This cover closes the top of a servo, carries its mounting ears and holds the upper ends of three upright axes. Heights count from the servo's underside, x and y from the middle of its 40.2 x 20.2 mm case, which ends at 22.3 mm. At x = 10.2 a 6 x 10 x 3 mm bearing starts at 35.0 mm and carries 185 N. Bushes 4 mm across face down at x = -0.8 (34.5 mm, 2.3 long, 190 N) and x = -9.8 (34.7 mm, 2 long). A 2.5 mm peg, up to 34.1 mm high, swings at 6.4 mm radius round the output and must stop at ±96° against 290 N. A gear deck, top at 23.9 mm, must be clamped by 2 mm screws for plastics from below at (±17.9, ±7.9), ending at 28.7 mm, and M1.6 screws from above at (3.5, ±7.8). The deck's flange centres the cover: it is 17.98 mm wide and runs from its motor end at x = -18.6 to 19.09 mm, with crush ribs on every side but the motor end. The cover must clear gear wheels 17.3 mm across at x = 10.2 (up to 31.6 mm), 15.1 mm at x = -0.8 (up to 34.3 mm) and 14.8 mm at x = -9.8 (up to 27.1 mm), and let the 6 mm output shaft out through the top. Grommets need 4.3 mm seats on 48 x 10 mm, ears' underside at 26.3 mm. Yearly need: 50,000.

Ears, bearing seat, bush seats and stops in one piece call for moulding, and 290 N on a stop calls for glass-filled nylon, PA6-GF30. The mould parts at the ears' underside. One core forms the bearing pocket and both bush seats, so a single tool sets the axes' spacing.

Walls are about 1 mm and the ceiling 1.2 mm, or 1.0 mm under the label's 0.2 mm recess. The bearing seat is 9.96 mm and the bush seats 3.96 mm, each 0.04 mm tight. Two blocks start at 32.0 mm and cradle the peg; 290 / (2.5 x 2.0) gives 58 MPa. They are cored against sink and backed by the M1.6 screws' columns.

Those columns and four corner bosses reach down to 23.9 mm and press on the deck. The rim stops at 22.42 mm, 0.12 mm above the case, so the clamp force goes into the deck. The 2 mm screws form about 4.5 mm of thread in 1.75 mm pilots. The ears are 2.6 mm thick, each with a rib up the end wall.

CAD program (CadQuery, mm):

```python
"""Top cover."""

import cadquery as cq
from math import cos, radians, sin, tan


class Gear:
    def __init__(self, module, teeth, shift):
        self.module, self.teeth, self.shift = module, teeth, shift

    @property
    def pitch_d(self):
        return self.module * self.teeth

    @property
    def tip_d(self):
        return self.pitch_d + 2 * self.module * (1 + self.shift)


def centres(pinion, wheel):
    return (pinion.pitch_d + wheel.pitch_d) / 2


SHIFT = 0.4
PINION_1 = Gear(0.3, 12, SHIFT)
WHEEL_2 = Gear(0.3, 48, -SHIFT)
WHEEL_3, PINION_3 = Gear(0.3, 49, -SHIFT), Gear(0.4, 13, SHIFT)
OUTPUT_WHEEL = Gear(0.4, 42, -SHIFT)
OUTPUT_X = 10.2
CENTRE_X = OUTPUT_X - centres(PINION_3, OUTPUT_WHEEL)
END_X = CENTRE_X - centres(PINION_1, WHEEL_2)
STOP_ANGLE = 96
LENGTH, WIDTH, CORNER_R = 40.2, 20.2, 1.5
UPPER_SEAM = 22.3
RIM_Z = UPPER_SEAM + 0.12  # the top cover's rim stays clear of the middle case, so that all six screws clamp the deck
DRAFT, SHOW_DRAFT = 0.5, 1.5
CRUSH = 0.05  # a side, on small ribs that take up play
LEAD_IN = 0.3
CASE_SCREW_X = 17.9
CASE_SCREW_Y = 7.9
TOP_SCREW_X, TOP_SCREW_Y, TOP_SCREW_HOLE = 3.5, 7.8, 1.8
CORNERS = [(i * CASE_SCREW_X, j * CASE_SCREW_Y) for i in (-1, 1) for j in (-1, 1)]
SIDES = [(TOP_SCREW_X, j * TOP_SCREW_Y) for j in (-1, 1)]
CROWN_Z, CROWN_FROM, CROWN_TO, CROWN_BLEND = 37.4, -3.0, 11.8, 15
LABEL_END_Z, SHAFT_END_Z, EDGE_R = 34.8, 35.1, 0.4
ROOF_Z, ROOF_WIDTH, ROOF_FROM, ROOF_TO = 38.0, 17.4, -15.8, 0.9
ROOF_BEVEL, ROOF_FLARE, ROOF_R = 2.0, 0.5, 0.6  # its foot stands out at the end and at the sides
BOSS_D, BOSS_TOP_D, BOSS_Z, BOSS_BEVEL, SHAFT_HOLE, HOLE_BREAK = 14.1, 11.6, 39.3, 0.8, 6.4, 0.15
NOTCH_W, NOTCH_Z = 3.2, 36.5
LABEL_X, LABEL_L, LABEL_W, LABEL_T, LABEL_R = -8.2, 12.7, 15.8, 0.2, 0.5
TAB_SPAN, TAB_W, TAB_Z, TAB_T, TAB_R = 53.6, 17.6, 26.3, 2.6, 1.8
MOUNT_X, MOUNT_Y, SEAT_D, MOUTH_W, MOUTH_R = 48, 10, 4.3, 2.6, 0.4
TAB_RIB_W, TAB_RIB_H, TAB_RIB_L, TAB_EDGE_R = 1.7, 2.0, 3.5, 0.25
FOOT_R = 0.3  # blends at the feet of boss, roof and tabs
ROOM_L, ROOM_W, ROOM_R, CEILING = 38.3, 18.1, 0.5, 1.2
COVER_BOSS_D, PILOT_D, PILOT_DEPTH = 4.0, 1.75, 9.5
COLUMN_W, COLUMN_Y = 3.7, 7.65
HANGING_Z, BUSH_BOSS_D, BEARING_BOSS_D = 34.8, 6.4, 12.6
STOP_Z, STOP_FROM, STOP_CORE_X, STOP_CORE_L, STOP_CORE_W = 32.0, 4.6, 6.9, 2.4, 1.2
PROFILE_R = 0.4
DECK_TOP = 23.9
GEAR_GAP = 0.2
EDGE_RIB_D = 1.0
COVER_RIB_Y = 6.3
GATE_ROOM = 0.55  # for the gate's stub, between the deck's motor end and the top cover's wall
DECK_FROM = GATE_ROOM - ROOM_L / 2
CENTRE_PIN_D = 2
END_PIN_D = 1.5
BUSH_D, BUSH_L, BUSH_Z, BUSH_PRESS, BUSH_PROUD = 4, 2.3, 34.5, 0.04, 0.1
END_BUSH_L, END_BUSH_Z = 2, HANGING_Z - BUSH_PROUD  # ISO 2795, 1.5 x 4 x 2
BREAK = 0.1
RELIEF = 0.3
PEG_R = 6.4
PEG_D = 2.5
UPPER_BEARING_D, UPPER_BEARING_W, UPPER_BEARING_LAND = 10, 3, 8.8
UPPER_BEARING_Z = 35.0
UPPER_SEAT_D = UPPER_BEARING_D - 0.04
CASE_SCREW_D = 2


def level(z, x=0, y=0):
    return cq.Workplane("XY", origin=(x, y, z))


def lean(height, angle=DRAFT):
    return height * tan(radians(angle))


def rounded_rect(length, width, r):
    return cq.Sketch().rect(length, width).vertices().fillet(r)


def placed(piece, z, points):
    """Copies of a solid at points on a level."""
    return level(z).pushPoints(points).eachpoint(lambda loc: piece.moved(loc))


def section(*points):
    """Half the section of a round piece, as (diameter, height) corners."""
    return cq.Workplane("XZ").polyline([(d / 2, z) for d, z in points]).close()


def seam(body, *parts):
    """The edges of a body along which the skins of its parts meet."""
    skins = [part.shells().val() for part in parts]

    def on_skins(edge):
        middle = cq.Vertex.makeVertex(*edge.positionAt(0.5).toTuple())
        return all(middle.distance(skin) < 0.001 for skin in skins)

    return body.edges().filter(on_skins)


def bush_seat(length, pin_d):
    """The seat of a 4 mm bush whose lower face is at z = 0, with end play for a pin beyond it."""
    d = BUSH_D - BUSH_PRESS
    seat = section((0, BUSH_PROUD), (d + LEAD_IN, BUSH_PROUD), (d, BUSH_PROUD + LEAD_IN), (d, length - LEAD_IN), (BUSH_D - 2 * LEAD_IN, length), (0, length)).revolve()
    return seat.union(level(length).circle(pin_d / 2 + BREAK).extrude(RELIEF))


def crown(drop=0.0):
    """The side view of the top cover, which ramps up from both ends, drawn across its width."""
    end = LENGTH / 2 + 0.2
    ridge = [(-end, LABEL_END_Z), (CROWN_FROM, CROWN_Z), (CROWN_TO, CROWN_Z), (end, SHAFT_END_Z)]
    side = (
        cq.Sketch()
        .polygon([(-end, 0), *[(x, z - drop) for x, z in ridge], (end, 0), (-end, 0)])
        .vertices(">Y")
        .fillet(CROWN_BLEND - drop)
    )
    return cq.Workplane("XZ").placeSketch(side).extrude(WIDTH, both=True)


def roof(inset=0.0):
    """The bevelled roof that carries the label."""
    outlines = []
    for z, bevel, flare in ((LABEL_END_Z, ROOF_BEVEL, ROOF_FLARE), (ROOF_Z, 0, 0)):
        x0, x1 = ROOF_FROM - bevel + inset, ROOF_TO + flare - inset
        height = z - 1.5 * inset if bevel else z - inset
        outline = rounded_rect(x1 - x0, ROOF_WIDTH + 2 * (flare - inset), ROOF_R)
        outlines.append(outline.moved(cq.Location(cq.Vector((x0 + x1) / 2, 0, height))))
    return cq.Workplane("XY").placeSketch(*outlines).loft(ruled=True)


def mounting_tabs():
    """The plate whose ends are the tabs, with a seat and a mouth for each mounting screw."""
    side_w = (TAB_W - MOUNT_Y - MOUTH_W) / 2
    side_plan = (
        cq.Sketch()
        .push([(0, (TAB_W - side_w) / 2)])
        .rect(TAB_SPAN, side_w)
        .reset()
        .vertices(">Y")
        .fillet(TAB_R)
        .reset()
        .vertices("<Y")
        .fillet(MOUTH_R)
    )
    side = level(TAB_Z).placeSketch(side_plan).extrude(TAB_T, taper=1)
    seat = cq.Solid.makeCone(SEAT_D / 2, SEAT_D / 2 + lean(TAB_T, 1), TAB_T)
    mounts = [(i * MOUNT_X / 2, j * MOUNT_Y / 2) for i in (-1, 1) for j in (-1, 1)]
    tabs = (
        level(TAB_Z)
        .placeSketch(rounded_rect(TAB_SPAN, MOUNT_Y - MOUTH_W, MOUTH_R))
        .extrude(TAB_T, taper=1)
        .union(side)
        .union(side.mirror("XZ"))
        .union(level(TAB_Z).box(MOUNT_X, MOUNT_Y + 2 * MOUTH_W, TAB_T, centered=(True, True, False)))
        .cut(placed(seat, TAB_Z, mounts))
    )

    def between_seat_and_mouth(edge):
        c = edge.Center()
        upright = abs(c.z - TAB_Z - TAB_T / 2) < 0.1
        return upright and (MOUNT_X + MOUTH_W) / 2 < abs(c.x) < TAB_SPAN / 2 - 2 * MOUTH_R

    tabs = tabs.edges().filter(between_seat_and_mouth).fillet(MOUTH_R)
    return tabs.faces(">Z").edges().fillet(TAB_EDGE_R)


def cover_skin():
    """The top cover as it is seen from outside. The mould parts at the tabs' underside."""
    swell = lean(TAB_Z - RIM_Z)
    waist = rounded_rect(LENGTH + 2 * swell, WIDTH + 2 * swell, CORNER_R + swell)
    shell = (
        level(TAB_Z)
        .placeSketch(waist)
        .extrude(ROOF_Z - TAB_Z, taper=SHOW_DRAFT)
        .intersect(crown())
        .edges()
        .filter(lambda e: e.BoundingBox().zmin > TAB_Z + 1 and not (e.Length() > WIDTH - 1 and abs(e.Center().y) < 1))
        .fillet(EDGE_R)
        .union(level(TAB_Z).placeSketch(waist).extrude(RIM_Z - TAB_Z, taper=DRAFT))
    )

    label_roof = roof().faces(">Z").edges().fillet(EDGE_R)

    foot_d = BOSS_D + 2 * lean(BOSS_Z - BOSS_BEVEL - SHAFT_END_Z, SHOW_DRAFT)
    boss = (
        section((0, SHAFT_END_Z), (foot_d, SHAFT_END_Z), (BOSS_D, BOSS_Z - BOSS_BEVEL), (BOSS_TOP_D, BOSS_Z), (0, BOSS_Z))
        .revolve()
        .edges("%CIRCLE")
        .filter(lambda e: e.Center().z > SHAFT_END_Z + 1)
        .fillet(2 * EDGE_R)
        .cut(section((0, BOSS_Z - HOLE_BREAK), (SHAFT_HOLE, BOSS_Z - HOLE_BREAK), (SHAFT_HOLE + 2 * HOLE_BREAK, BOSS_Z), (0, BOSS_Z)).revolve())
        .translate((OUTPUT_X, 0, 0))
    )

    root, tip, face = LENGTH / 2 - 0.1, LENGTH / 2 + TAB_RIB_L, TAB_Z + TAB_T
    run = (tip - root) / TAB_RIB_H  # the slope runs out 1 mm deep in tab and wall
    ribs = (
        cq.Workplane("XZ")
        .polyline([(-tip - run, face - 1), (-root + run, face + TAB_RIB_H + 1), (root - run, face + TAB_RIB_H + 1), (tip + run, face - 1)])
        .close()
        .extrude(TAB_RIB_W / 2, both=True)
        .edges("not (|X or |Y)")
        .fillet(TAB_EDGE_R)
    )

    wall = LENGTH / 2 + swell - lean(TAB_T + FOOT_R, SHOW_DRAFT)
    blend = (
        cq.Sketch()
        .rect(2 * (wall + FOOT_R), 2 * FOOT_R)
        .push([(-wall - FOOT_R, FOOT_R), (wall + FOOT_R, FOOT_R)])
        .circle(FOOT_R, mode="s")
    )
    tab_feet = cq.Workplane("XZ", origin=(0, 0, face)).placeSketch(blend).extrude(WIDTH / 2 - CORNER_R - TAB_EDGE_R, both=True)

    # Two round-ended slots from the top screws out through the sides
    notches = (
        level(NOTCH_Z)
        .pushPoints([(x, y * 1.5) for x, y in SIDES])
        .slot2D(TOP_SCREW_Y + NOTCH_W, NOTCH_W, 90)
        .extrude(ROOF_Z - NOTCH_Z)
    )
    label = level(ROOF_Z, LABEL_X).placeSketch(rounded_rect(LABEL_L + 0.2, LABEL_W + 0.2, LABEL_R)).extrude(-LABEL_T)

    skin = seam(shell.union(label_roof), shell, label_roof).fillet(FOOT_R)
    skin = seam(skin.union(boss), skin, boss).fillet(FOOT_R)
    return skin.union(mounting_tabs()).union(ribs).union(tab_feet).cut(notches).cut(label)


def stop_blocks():
    """Two cored blocks, backed by the top screws' columns, that cradle the stop peg at the ends of its way."""
    height = ROOF_Z - STOP_Z
    spread = lean(height)
    angle, slot_r = radians(STOP_ANGLE), PEG_D / 2 + 0.05
    x0, x1 = STOP_FROM - spread, OUTPUT_X + PEG_R * cos(angle) + spread
    y0, y1 = UPPER_BEARING_D / 2 - spread, WIDTH / 2 + spread

    def polar(r, a):
        return OUTPUT_X + r * cos(a), r * sin(a)

    # The end of the peg's way
    peg_x, peg_y = polar(PEG_R, angle)
    way = (
        level(STOP_Z)
        .moveTo(OUTPUT_X, PEG_R + slot_r)
        .threePointArc(polar(PEG_R + slot_r, (angle + radians(90)) / 2), polar(PEG_R + slot_r, angle))
        .threePointArc((peg_x - slot_r * sin(angle), peg_y + slot_r * cos(angle)), polar(PEG_R - slot_r, angle))
        .lineTo(OUTPUT_X, (PEG_R - slot_r) / sin(angle))
        .close()
        .extrude(height, taper=DRAFT)
    )
    bearing_r = UPPER_BEARING_D / 2 + LEAD_IN + 0.1
    wheel_r = WHEEL_3.tip_d / 2 + GEAR_GAP + 0.1
    core = (
        level(STOP_Z, STOP_CORE_X, ROOM_W / 2)
        .placeSketch(rounded_rect(STOP_CORE_L, 2 * STOP_CORE_W, PROFILE_R))
        .extrude(height, taper=DRAFT)
    )
    block = (
        level(ROOF_Z, (x0 + x1) / 2, (y0 + y1) / 2)
        .rect(x1 - x0, y1 - y0)
        .extrude(-height, taper=DRAFT)
        .cut(way)
        .cut(placed(cq.Solid.makeCone(bearing_r, bearing_r - spread, height), STOP_Z, [(OUTPUT_X, 0)]))
        .cut(placed(cq.Solid.makeCone(wheel_r, wheel_r - spread, height), STOP_Z, [(CENTRE_X, 0)]))
        .cut(core)
    )
    return block.union(block.mirror("XZ"))


def cover_room():
    """All that is hollow in the top cover."""
    pocket_top, tall = UPPER_BEARING_Z + UPPER_BEARING_W, ROOF_Z - DECK_TOP
    rib = section((0, RIM_Z), (EDGE_RIB_D - 2 * LEAD_IN, RIM_Z), (EDGE_RIB_D, RIM_Z + LEAD_IN), (EDGE_RIB_D + 2 * lean(ROOF_Z - RIM_Z - LEAD_IN), ROOF_Z), (0, ROOF_Z)).revolve()
    room = (
        level(RIM_Z)
        .placeSketch(rounded_rect(ROOM_L, ROOM_W, ROOM_R))
        .extrude(ROOF_Z - RIM_Z, taper=DRAFT)
        .intersect(crown(CEILING))
        .union(roof(CEILING))
    )

    # Corner bosses and the top screws' columns press the deck onto the middle case
    corner_boss = cq.Solid.makeCone(COVER_BOSS_D / 2, COVER_BOSS_D / 2 + lean(tall), tall)
    column_top = COLUMN_W + 2 * lean(tall)
    columns = (
        level(ROOF_Z)
        .pushPoints([(TOP_SCREW_X, j * (COLUMN_Y + COLUMN_W / 2)) for j in (-1, 1)])
        .rect(column_top, column_top)
        .extrude(-tall, taper=DRAFT)
    )
    room = (
        room.cut(placed(corner_boss, DECK_TOP, CORNERS))
        .cut(columns)
        .cut(level(HANGING_Z).pushPoints(SIDES).circle(NOTCH_W / 2 + 0.9).extrude(ROOF_Z - HANGING_Z))
        .cut(level(BUSH_Z + BUSH_PROUD, CENTRE_X).circle(BUSH_BOSS_D / 2).extrude(ROOF_Z - BUSH_Z))
        .cut(level(END_BUSH_Z + BUSH_PROUD, END_X).circle(BUSH_BOSS_D / 2).extrude(ROOF_Z - BUSH_Z))
        .cut(level(UPPER_BEARING_Z, OUTPUT_X).circle(BEARING_BOSS_D / 2).extrude(UPPER_BEARING_W))
        .cut(stop_blocks())
    )

    # Two crush ribs beside the corner bosses bear on the deck's motor end
    rib_x = DECK_FROM + CRUSH - EDGE_RIB_D / 2
    room = room.cut(placed(rib.val(), 0, [(rib_x, -COVER_RIB_Y), (rib_x, COVER_RIB_Y)]))

    # Seats and holes
    pocket = section(
        (0, UPPER_BEARING_Z), (UPPER_SEAT_D + 2 * LEAD_IN, UPPER_BEARING_Z), (UPPER_SEAT_D, UPPER_BEARING_Z + LEAD_IN), (UPPER_SEAT_D, pocket_top),
        (UPPER_BEARING_LAND, pocket_top), (UPPER_BEARING_LAND, pocket_top + RELIEF), (SHAFT_HOLE, pocket_top + RELIEF),
        (SHAFT_HOLE, BOSS_Z - HOLE_BREAK), (0, BOSS_Z - HOLE_BREAK),
    ).revolve()
    pilot = cq.Solid.makeCone(PILOT_D / 2, PILOT_D / 2 - lean(PILOT_DEPTH), PILOT_DEPTH)
    pilot_mouth = cq.Solid.makeCone(CASE_SCREW_D / 2 + 0.05, PILOT_D / 2 - 0.05, LEAD_IN)
    top_screw_r, top_screw_l = TOP_SCREW_HOLE / 2 + 0.05, NOTCH_Z - DECK_TOP
    top_screw_hole = cq.Solid.makeCone(top_screw_r, top_screw_r - lean(top_screw_l), top_screw_l)
    return (
        room.union(pocket.translate((OUTPUT_X, 0, 0)))
        .union(bush_seat(BUSH_L, CENTRE_PIN_D).translate((CENTRE_X, 0, BUSH_Z)))
        .union(bush_seat(END_BUSH_L, END_PIN_D).translate((END_X, 0, END_BUSH_Z)))
        .union(placed(pilot, DECK_TOP, CORNERS))
        .union(placed(pilot_mouth, DECK_TOP, CORNERS))
        .union(placed(top_screw_hole, DECK_TOP, SIDES))
    )


result = cover_skin().cut(cover_room())
```
